A toy drone of up to 70 g stands on two front legs and a tail foot. Each leg hangs under a motor pod.

Datum: floor z = 0 on the pod's axis, x away from the body; mm.
- The pod ends in a flat face at z = 22.5, radius 5.15. It has a 1.1 pilot hole for a 1.4 screw on the axis and 1.7 holes at y = ±3.
- Above that the pod widens to radius 6.3 at z = 25 and 7.2 at z = 27.6.
- On its outer side is a recess 3.6 wide, back at x = 7.1, arched top at z = 29.2.
- The foot stands well outside the pod but within radius 30.
- A flat fall from 0.5 m puts about 0.08 J into each leg.
- Replaceable with a small screwdriver.
- 200,000 a year.

The leg has to soak up a fall, so it is injection moulded in PP and shaped as a curved blade that can bend. The sole touches the floor between 23.6 and 27.1 mm from the axis. The blade is 3.4 mm wide at the floor and narrows upward by 0.6° a side for draft.

A landing force so far out tries to turn the leg's top in towards the pod. The blade therefore runs up past the pod's foot to a shoulder at z = 27.6, which stands 0.2 mm from the back of the recess. In a hard landing it bears there, so the screw does not take the whole moment.

A round cap finishes the pod's end. Two 1.5 mm pegs stop the leg from turning, which leaves one screw to remove. Its head sits in a well 2.4 mm deep and clamps a 1.5 mm web.

The model, in CadQuery:

```python
"""Leg. Its origin lies on the floor, under the motor."""

import cadquery as cq

TRACK = 94  # between the front motors
SEAM_Z = 37  # where the shells meet
WALL = 1.1
POD_FOOT_R = 5.15
POD_FOOT_Z = 22.5
LUG_T = 1.5
LEG_W = 3.4
LEG_BACK = [(5.3, 22.5), (6.4, 25), (7.3, 27.6), (9.2, 27.6), (12.2, 24), (16.3, 26.2)]  # its shoulder bears on the pod in a hard landing
LEG_OUTER_BOW, LEG_INNER_BOW = (23, 14.3), (19.9, 10.8)
LEG_SOLE = [(26.4, 1.3), (27.1, 0), (23.6, 0), (23.3, 1.3)]
LEG_BELLY = [(14.1, 18.1), (9.3, 16.6), (6.5, 18.8), (3, 18.8)]
LEG_CAP_Z, LEG_CAP_R = 18.6, 3
LEG_PEG_Y, PEG_D = 3, 1.5
CLEAR_D = 1.6
WELL_D = 3.1

leg = (
    cq.Workplane("XZ")
    .polyline([LEG_BELLY[-1], (LEG_CAP_R, POD_FOOT_Z), *LEG_BACK])
    .threePointArc(LEG_OUTER_BOW, LEG_SOLE[0])
    .polyline(LEG_SOLE[1:], includeCurrent=True)
    .threePointArc(LEG_INNER_BOW, LEG_BELLY[0])
    .polyline(LEG_BELLY[1:-1], includeCurrent=True)
    .close()
    .extrude(LEG_W, both=True)
    .intersect(cq.Workplane("XY").rect(TRACK, LEG_W).extrude(SEAM_Z, taper=0.6))
)

# The cap that rounds off the pod
cap_bow = cq.Edge.makeTangentArc(
    cq.Vector(POD_FOOT_R, POD_FOOT_Z), cq.Vector(-0.2, -1), cq.Vector(LEG_CAP_R, LEG_CAP_Z)
).positionAt(0.5)
cap = (
    cq.Workplane("XZ")
    .moveTo(LEG_CAP_R, LEG_CAP_Z)
    .lineTo(0, LEG_CAP_Z)
    .lineTo(0, POD_FOOT_Z)
    .lineTo(POD_FOOT_R, POD_FOOT_Z)
    .threePointArc((cap_bow.x, cap_bow.y), (LEG_CAP_R, LEG_CAP_Z))
    .close()
    .revolve(360, (0, 0), (0, 1))
)

# Two pegs and the screw
pegs = (
    cq.Workplane("XY", origin=(0, 0, POD_FOOT_Z))
    .pushPoints([(0, LEG_PEG_Y), (0, -LEG_PEG_Y)])
    .circle(PEG_D / 2)
    .extrude(WALL + 0.6)
    .faces(">Z")
    .edges()
    .chamfer(0.3)
)
leg = (
    leg.union(cap)
    .union(pegs)
    .copyWorkplane(cq.Workplane("YX", origin=(0, 0, LEG_CAP_Z)))
    .pushPoints([(0, 0)])
    .cboreHole(CLEAR_D, WELL_D, POD_FOOT_Z - LEG_CAP_Z - LUG_T)
)

result = leg
```
